Behind the bonnet of a remote-controlled mower stands a steel hoop that carries the hinges of both covers. You are designing its two upright posts.

- Datum: the deck's top face and the machine's middle plane.
- Each post stands on the deck with its centre line 296 mm from the middle.
- At 482 mm above the deck its centre line meets a brace that leans 42.4° inboard. The brace will be cut from whatever section you choose, and a shelf bar is cut to fit between the posts.
- Side panels end 24 mm ahead of and behind the hoop's plane. Their outer faces lie 314 to 316 mm from the middle.
- Tabs for the panels are welded to the front and rear faces, 94 and 254 mm up.
- Load: 750 N sideways at the top, from 50 kg of covers in a 3 g jolt, shared by two posts.
- 200 a year, outdoors.

The gap between the panels is 48 mm, and the tabs want flat faces to be welded to. Both point to square tube. I take 40 × 40 × 3 in S235, sawn to length. It leaves 4 mm to each panel, and its outer face comes to 316 mm, nearly flush with them.

Sideways, 750 N at 482 mm gives 362 N m at the deck. The section modulus is about 4,700 mm³, so the stress is 77 MPa, well below the 235 MPa yield. The 3 mm wall is also easy to weld.

The foot is cut square. The top is cut at 21.2°, half the brace's lean, so that post and brace meet with equal sections and the weld runs round without a step. Both posts are the same piece, one turned round.

CAD program (CadQuery, mm):

```python
"""Hoop post. It lies along X from the middle of its foot, with +Y inboard.

HOOP gives the hoop's centre line: distance from the machine's middle, and height above the ground.
"""

import math
import cadquery as cq


def tan(angle):
    return math.tan(math.radians(angle))


DECK_Z = 498
HOOP_TUBE = (40, 40, 3)
HOOP = [(296, DECK_Z), (296, 980), (213, 1071), (-213, 1071), (-296, 980)]


def box_tube(section, length, start=0, end=0):
    """Box tube along X from 0, with its mitres."""
    w, h, wall = section
    stock = cq.Workplane("YZ", origin=(-w, 0, 0))
    outer = stock.rect(w, h).extrude(length + 2 * w).edges("|X").fillet(2 * wall)
    bore = stock.rect(w - 2 * wall, h - 2 * wall).extrude(length + 2 * w).edges("|X").fillet(wall)
    mitres = (
        cq.Workplane("XY")
        .polyline([
            (-w * tan(start), -w),
            (length - w * tan(end), -w),
            (length + w * tan(end), w),
            (w * tan(start), w),
        ])
        .close()
        .extrude(h, both=True)
    )
    return outer.cut(bore).intersect(mitres)


def heading(a, b):
    return math.degrees(math.atan2(b[1] - a[1], b[0] - a[0]))


def mitred(path, k):
    """Length and both mitres of the k-th tube of a frame."""
    turns = [0, *((heading(b, c) - heading(a, b) + 180) % 360 - 180 for a, b, c in zip(path, path[1:], path[2:])), 0]
    return math.dist(path[k], path[k + 1]), turns[k] / 2, -turns[k + 1] / 2


result = box_tube(HOOP_TUBE, *mitred(HOOP, 0))
```
